Short chains link the rollers along one side of a conveyor, and they need a closed case. The conveyor's side and an upper guard exist already. You design what closes the case below and at the lower inner side. 40 a year.

Heights are from the top of the side's lower flange, distances inwards from the side's outer face. The flange reaches 40 mm in, and the side is 2,540 mm long. The chains run 28 and 50 mm in, down to height 97. The guard's wall comes down to height 115; its inner face, away from the chains, is 62 mm in.

Twelve turning bosses, 45.3 mm in diameter, pass through at height 132, spaced 215.9 mm about the middle. Fixed 15.9 mm rods pass at the same height. A drive chain, 69 mm wide along the conveyor, drops through the bottom 1,174 mm right of the middle, seen from inside the conveyor. There a channel of the stand crosses below, its top at height -7 mm, with a window for the chain. Hands can reach down to it between the rollers.

It carries no load, only dust and grease.

Two closing faces make an angle: a floor on the side's flange and a wall that rises to meet the guard. With no load to carry, 1.5 mm DC01 sheet is enough. It is laser-cut, folded once, and welded in and painted with the frame.

The floor is 50 mm wide and overlaps the flange by 25 mm for its weld. The wall is 121 mm high, so it overlaps the guard by 6 mm. A fixed place 0.3 mm clear of the guard's face would be too little to be sure that the guard lifts off: a fold 1° out moves the wall's top by 2 mm. So before welding, the floor is slid along the flange's width, with the guard in place, until the wall stands 1 mm clear.

At that height the wall would touch the turning bosses. Twelve round notches, cut to a 50 mm circle about each roller's axis, clear them by 2.4 mm. The fixed rods pass 3 mm above the wall.

A 97 mm gap in the floor lets the drive chain through, with about 14 mm to spare on each side.

The gap also takes the wall's lowest 4 mm, to clear the fold. With the 7 mm down to the stand's channel, this alone would leave a slot 11 mm high, and a fingertip could reach the running drive chain 8 mm behind it. So a strip of the same sheet, 130 x 20 mm, is welded over the slot on the wall's face away from the chains. It reaches down to 2 mm above the channel, which leaves room for the frame's error but none for a fingertip. It also runs 16 mm past each end of the gap: a finger that enters the 7 mm under the floor beside it is still 30 mm from the chain, where ISO 13857 asks for 20 mm.

The part in CadQuery (millimetres):

```python
"""Chain trough."""

import cadquery as cq

sheet_t = 3.04
guard_t = 1.52
conveyor_x = 390
conveyor_len = 2540
side_top = 850
side_h = 188
side_z = side_top - side_h
chain_pitch = 12.7
roller_links, roller_count, roller_z = 17, 12, 797
roller_pitch = roller_links * chain_pitch
roller_xs = [conveyor_x + roller_pitch * (k - (roller_count - 1) / 2) for k in range(roller_count)]
guard_relief = 4
guard_slots = (50, 20)
trough_z = side_z + sheet_t
trough_top = 786
trough_gap = (1515, 1612)
trough_size = (conveyor_len, trough_top - trough_z, 50)
trough_strip = ((1498.5, 1628.5), (-5, 15))  # keeps fingers from the drive chain: its ends, and its heights from the top of the side's lower flange


def block(xs, ys, zs):
    size = [abs(b - a) for a, b in (xs, ys, zs)]
    return cq.Workplane("XY", origin=(min(xs), min(ys), min(zs))).box(*size, centered=False)


def angle(length, base, leg, t):
    """Sheet folded to an L along x: its heel is the x axis, the base runs to -y and the leg up."""
    return (
        cq.Workplane("YZ")
        .moveTo(-base, 0)
        .lineTo(-2 * t, 0)
        .tangentArcPoint((0, 2 * t), relative=False)
        .lineTo(0, leg)
        .lineTo(-t, leg)
        .lineTo(-t, 2 * t)
        .tangentArcPoint((-2 * t, t), relative=False)
        .lineTo(-base, t)
        .close()
        .extrude(length / 2, both=True)
    )


trough_notches = [(x - conveyor_x, trough_z - roller_z) for x in roller_xs]


def make_chain_trough():
    """The floor and the lower wall of the chains' case, welded into the conveyor's side, with a strip welded on below the wall at the gap.

    Drawn lying on its wall: up is -y, and the floor runs to +z, toward the side's outer face.
    x = 0 is the conveyor's middle, y = 0 the top of the side's lower flange, and z = 0 lies 64.5 mm in from the outer face.
    Before welding, the wall is set 1 mm clear of the guard.
    """
    notches = cq.Workplane("XY").pushPoints(trough_notches).circle(guard_slots[0] / 2).extrude(guard_t)
    gap = block([x - conveyor_x for x in trough_gap], (-guard_relief, 0), (0, trough_size[2]))
    strip = block([x - conveyor_x for x in trough_strip[0]], [-h for h in trough_strip[1]], (-guard_t, 0))
    return angle(*trough_size, guard_t).cut(notches).cut(gap).union(strip)


result = make_chain_trough()
```
